Please design the screw that stops a key-driven pinion from sliding out of a chuck body. Depths are from the body's rear seat.

The hole is tapped M8 to 15.5 deep, then 6.8 mm to 18, then 6.2 mm to 48. Between 18 and 40 it breaks through the pinion's bore. There the screw must lie across a groove in the pinion, 6.5 mm wide, whose floor comes within 3.25 mm of the hole's axis. The pinion turns, and pushes sideways on the screw with 1.4 kN, spread over the 22 mm of open bore.

A cover plate closes over the seat. Its blind pocket leaves the head a room of 12 mm diameter and 6.5 mm depth. The screw is fitted by hand from behind and comes out for yearly service. It runs in grease with some coolant. 6,000 a year.

The sideways push makes this a beam as well as a screw. A plain 6 mm pin spans the open bore and runs to 46 mm, so its tip has 6 mm of support beyond the gap. Held by the thread's end at 14 mm and the far wall at 40 mm, it sees about 5.1 N m as a simply supported beam, or 240 MPa. Toughened 42CrMo4 carries that well and resists wear from the turning collar. Turning from bar gives every diameter; the slot is milled, and blackening gives light rust protection.

The pin leaves 0.5 mm of play in the groove's width and 0.25 mm to its floor, so the pinion turns freely. At 6 mm it also passes through the tapped thread.

The M8 thread ends 14 mm from the head, with a 2 mm relief beneath it so that the head seats. The head is 11 mm across and 6 mm high, inside the pocket. The cover therefore keeps the screw in even if it loosens. A 1.5 mm slot takes a screwdriver.

CAD program (CadQuery, mm):

```python
"""Retaining screw."""

import cadquery as cq

EDGE = 0.5
KEEPER_THREAD, KEEPER_THREAD_L, KEEPER_PIN_D, KEEPER_L = 8, 14, 6, 46
KEEPER_HEAD_D, KEEPER_HEAD_H, KEEPER_SLOT_W, KEEPER_SLOT_H = 11, 6, 1.5, 2.5
KEEPER_NECK_D = 6.2
THREAD_RELIEF = 2
FROM_BASE = (True, True, False)


def turned(profile):
    """A solid of revolution about z, from the (radius, z) corners of its section."""
    return cq.Workplane("XZ").polyline(profile).close().revolve(360, (0, 0, 0), (0, 1, 0))


def groove(d, z, width):
    """The room of a groove that is turned down to d, from z upward."""
    return turned([(d / 2, z), (d, z), (d, z + width), (d / 2, z + width)])


def keeper_outline():
    """The retaining screw from its tip to its head, without the thread's relief; the head bears at z = 0."""
    pin, thread, head = KEEPER_PIN_D / 2, KEEPER_THREAD / 2, KEEPER_HEAD_D / 2
    return [(pin - EDGE, KEEPER_L), (pin, KEEPER_L - EDGE), (pin, KEEPER_THREAD_L), (thread, KEEPER_THREAD_L - 1),
            (thread, 0), (head, 0), (head, EDGE - KEEPER_HEAD_H), (head - EDGE, -KEEPER_HEAD_H)]


blank = turned([(0, KEEPER_L), *keeper_outline(), (0, -KEEPER_HEAD_H)])
slot = (
    cq.Workplane("XY", origin=(0, 0, -KEEPER_HEAD_H))
    .box(2 * KEEPER_HEAD_D, KEEPER_SLOT_W, KEEPER_SLOT_H, centered=FROM_BASE)
)
screw = blank.cut(groove(KEEPER_NECK_D, 0, THREAD_RELIEF)).cut(slot)

result = screw
```
